- Draws a bag's split cuff tight round a tube, and lets the owner open it by hand.
- Datum: the split in the cuff, and the cuff's lower edge.
- Cuff: a band 57.4 mm outside and 51 mm high, with an outer face of loop pile. Its two ends meet at the split.
- Bag cloth covers the top 6 mm of the cuff and must stay free.
- One end of the part stays on the cuff for good; the other is opened at every emptying.
- Load: up to 40 N round the cuff, if the product is lifted by its bag.
- Wet hands, chlorinated water, sun.
- 30,000 a year.

The cuff already offers loops, so the part is a strip of hook tape, 1 mm thick. It is cut on a steel-rule die and needs no buckle.

It is 45 mm high, all that the bag cloth leaves free. It reaches about 25 mm past the split on the side where it is sewn down, and 16 mm on the side that opens. That gives 16 × 45 = 720 mm² of hooks. At 0.07 N/mm² in shear, a fair figure for such tape, they hold 50 N against the 40 N asked. The margin is thin, and wants a test with worn, wet tape.

Tape pressed flat is hard to start with wet fingers. The free end therefore carries a pull, 14 mm high, folded to stand about 14 mm out from the cuff. Pulling there peels the hooks, which takes far less force than shearing them.

The part in build123d (millimetres):

```python
"""Cuff tab. The flap of hook tape across the cuff's ends, with a pull turned up at its free end.

It is built about the cuff's axis, with z up from the cuff's lower edge. The free end lies on the x axis;
the split in the cuff is 32 degrees clockwise from it, seen from above."""

from build123d import *

TUBE_D = 52
CUFF_H = 51
CUFF_T = 3
BAG_LAP = 6
CUFF_R = TUBE_D / 2 - 0.3
FLAP_SWEEP = 83
FLAP_H = CUFF_H - BAG_LAP
TAB_L, TAB_H, TAB_T, TAB_R, TAB_UP = 14, 14, 1, CUFF_R + CUFF_T, 3
UP = (0, 0, 1)


def half_section(points, plane=Plane.XZ):
    """The half section of a round piece, from (radius, height) corners; a third number rounds that corner."""
    face = Face(Wire.make_polygon([p[:2] for p in points]))
    for p in points:
        if len(p) > 2:
            face = face.fillet_2d(p[2], [face.vertices().sort_by_distance((*p[:2], 0))[0]])
    return plane * face


r, t, flat = TAB_R, TAB_T, 1.5 * TAB_T
with BuildPart() as tab:
    revolve(half_section([(r, 0), (r + t, 0), (r + t, FLAP_H), (r, FLAP_H)]), -Axis.Z, FLAP_SWEEP)
    extrude(half_section([(r, 0), (r + t, 0), (r + t, flat + t, t), (r + TAB_L, flat + t), (r + TAB_L, flat + 2 * t), (r, flat + 2 * t, 2 * t)], Plane.XY.offset(TAB_UP)), TAB_H, UP)

result = tab.part
```
